- **Job:** the top plate and only frame of a small four-wheel robot base. It joins four motor brackets and carries the user's boards and payload.
- **Datum:** plate centre, x and y along the edges.
- **Brackets, underneath:** centred at (±100, ±100), each with four M3 screws, 30 mm across its axle and 24 mm along it. Axles run along y at (−100, −100) and (100, 100), along x at the other two.
- **Upper deck:** M4 studs at (±92.5, ±92.5).
- **Boards near the middle:** Raspberry Pi, 58 × 49 mm; Arduino Uno, holes at (14.0, 2.5), (15.2, 50.8), (66.0, 7.6) and (66.0, 35.6) from its corner.
- **Leads** rise from below, inboard of the brackets.
- **Room:** hub screws 135.5 mm out from the centre lines are reached from above.
- **Load:** 5 kg in the middle, sag at most 3 mm. Each wheel pushes up 19 N, or two opposite ones 38 N each, up to 79 mm outside its bracket's centre.
- **Mass:** about 400 g at most.
- Dry rooms, rough handling; 1,000 a year.

The plate has to be stiff for its mass and full of holes, so I laser-cut it from 2.5 mm 6061 aluminium and anodise it black. It weighs about 350 g; steel as stiff, about 1.7 mm thick, would weigh 0.7 kg. I estimate 2.5 mm of sag, to be tested. A 2 mm plate would sag 1.95 times as much.

- **Outline:** 252 mm square with R25 corners. The screw holes that the brackets use keep at least 5.6 mm of metal to the edge, and the edge stays 9.5 mm inside the hub screws. The sides are hollowed to 217 and 234 mm.
- **Corners:** each has the 30 × 24 pattern both ways round, so it takes a bracket turned either way. Four 4.2 mm holes on a 15 mm square include the stud position.
- **Middle:** 3.2 mm holes for both boards, plus further mounting holes. Leads pass a 15 mm hole, two 12 mm holes and two 10 × 14 mm windows.
- Four long slots and four arrows pointing to the front are cut in the same pass.

CAD program (FreeCAD, mm):

```python
"""Deck."""

import math

import FreeCAD as App
import Part
from FreeCAD import Vector

AXLE_OFFSET = 100  # each axle lies this far beside the deck's centre line
DECK_SIZE, DECK_T, DECK_CORNER_R = 252, 2.5, 25
WAIST_X, WAIST_Y = 217, 234
SLOT_AT, SLOT_W, SLOT_LONG, SLOT_SHORT = 96.5, 4, 124, 115
CENTRE_HOLE_D, CABLE_HOLE_D, CABLE_HOLE_Y = 15, 12, 74
WINDOW_X, WINDOW_W, WINDOW_L = 75.5, 10, 14
ARROW_X, ARROW_Y, ARROW_L, ARROW_STEM_W = 39, 69, 44, 4
CHEVRONS, CHEVRON_PITCH, CHEVRON_ARM, CHEVRON_W = 3, 11.5, 15, 3
M3_HOLE = 3.2
FOOT_ACROSS, FOOT_ALONG = 30, 24  # the bracket's four screws; the deck has them both ways round
SPARE_ROW = (73.5, 97.5)  # a second place for the bracket, further in
POST_SQUARE, POST_HOLE_D, EDGE_HOLE = 15, 4.2, (110, 62.5)
BOARD_GRIDS = [(58, 49), (82, 55), (81, 80)]  # the first: Raspberry Pi
UNO_HOLES, UNO_CORNER = [(0.55, 0.1), (0.6, 2), (2.6, 0.3), (2.6, 1.4)], (26.7, -26)  # Arduino Uno R3, in inches from its corner
BOARD_HOLES = [(4, -11), (-24, 43.5), (-24.5, 33), (-9.5, 33), (0, 35.5), (11.5, 39), (0, 15.5), (12.5, -27.5), (-24, -31.5)]
INCH = 25.4
Z = Vector(0, 0, 1)


def deck_outline():
    """Four round corners, joined by hollow arcs that run into them."""
    c = DECK_SIZE / 2 - DECK_CORNER_R
    m = c + DECK_CORNER_R * math.sqrt(0.5)
    hollows, corners = [], []
    for angle, waist in ((0, WAIST_X), (90, WAIST_Y), (180, WAIST_X), (270, WAIST_Y)):
        rise = waist / 2 - c
        radius = (c * c + rise * rise - DECK_CORNER_R ** 2) / (2 * (DECK_CORNER_R - rise))
        share = DECK_CORNER_R / (DECK_CORNER_R + radius)
        x, y = c + (rise + radius) * share, c * (1 - share)
        turn = App.Rotation(Z, angle)
        hollows.append([turn.multVec(Vector(*p)) for p in ((x, -y, 0), (waist / 2, 0, 0), (x, y, 0))])
        corners.append(turn.multVec(Vector(m, m, 0)))
    edges = []
    for i, hollow in enumerate(hollows):
        following = hollows[(i + 1) % len(hollows)]
        edges.append(Part.Arc(*hollow).toShape())
        edges.append(Part.Arc(hollow[2], corners[i], following[0]).toShape())
    return Part.Face(Part.Wire(edges))


def deck_corner_holes():
    """The holes of the corner at +x, +y: (x, y, diameter)."""
    c, a, b, p = AXLE_OFFSET, FOOT_ACROSS / 2, FOOT_ALONG / 2, POST_SQUARE / 2
    rows = [(u, c + v) for u in (c - b, c + b, *SPARE_ROW) for v in (-a, a)]
    small = rows + [(y, x) for x, y in rows] + [(c, c), EDGE_HOLE]
    return [(x, y, M3_HOLE) for x, y in small] + [(c + u, c + v, POST_HOLE_D) for u in (-p, p) for v in (-p, p)]


def deck_arrow():
    """Three chevrons that point to -y, the last with a stem."""
    tips = [k * CHEVRON_PITCH - ARROW_L / 2 for k in range(CHEVRONS)]
    a, w = CHEVRON_ARM, CHEVRON_W
    corners = [(0, 0), (a, 0), (a, w), (w, w), (w, a), (0, a), (0, 0)]
    profile = Part.Face(Part.makePolygon([Vector(x, y, 0) for x, y in corners]))
    chevron = profile.extrude(Vector(0, 0, DECK_T)).rotated(Vector(0, 0, 0), Z, 45)
    chevrons = [chevron.translated(Vector(0, tip, 0)) for tip in tips]
    stem_from = tips[-1] + CHEVRON_W
    stem = Part.makeBox(ARROW_STEM_W, ARROW_L / 2 - stem_from, DECK_T, Vector(-ARROW_STEM_W / 2, stem_from, 0))
    return chevrons[:-1] + [chevrons[-1].fuse(stem).removeSplitter()]


def hole(x, y, d):
    return Part.makeCylinder(d / 2, DECK_T, Vector(x, y, 0))


def slot(length):
    """A slot along x, centred on the origin."""
    r = SLOT_W / 2
    h = length / 2 - r
    a, b, c, d = Vector(-h, -r, 0), Vector(h, -r, 0), Vector(h, r, 0), Vector(-h, r, 0)
    wire = Part.Wire([
        Part.LineSegment(a, b).toShape(),
        Part.Arc(b, Vector(h + r, 0, 0), c).toShape(),
        Part.LineSegment(c, d).toShape(),
        Part.Arc(d, Vector(-h - r, 0, 0), a).toShape(),
    ])
    return Part.Face(wire).extrude(Vector(0, 0, DECK_T))


deck = deck_outline().extrude(Vector(0, 0, DECK_T))
arrow = deck_arrow()
long_slot = slot(SLOT_LONG)
short_slot = slot(SLOT_SHORT).rotated(Vector(0, 0, 0), Z, 90)

cuts = [hole(0, 0, CENTRE_HOLE_D)]
for i in (-1, 1):
    cuts.append(hole(0, i * CABLE_HOLE_Y, CABLE_HOLE_D))
    cuts.append(Part.makeBox(WINDOW_W, WINDOW_L, DECK_T, Vector(i * WINDOW_X - WINDOW_W / 2, -WINDOW_L / 2, 0)))
    cuts.append(long_slot.translated(Vector(0, i * SLOT_AT, 0)))
    cuts.append(short_slot.translated(Vector(i * SLOT_AT, 0, 0)))
    for j in (-1, 1):
        cuts += [s.translated(Vector(i * ARROW_X, j * ARROW_Y, 0)) for s in arrow]
        cuts += [hole(i * x, j * y, d) for x, y, d in deck_corner_holes()]
        cuts += [hole(i * across / 2, j * along / 2, M3_HOLE) for across, along in BOARD_GRIDS]
# the Uno lies a quarter turn round
cuts += [hole(UNO_CORNER[0] - y * INCH, UNO_CORNER[1] + x * INCH, M3_HOLE) for x, y in UNO_HOLES]
cuts += [hole(x, y, M3_HOLE) for x, y in BOARD_HOLES]

result = deck.cut(cuts)
Part.show(result)
```
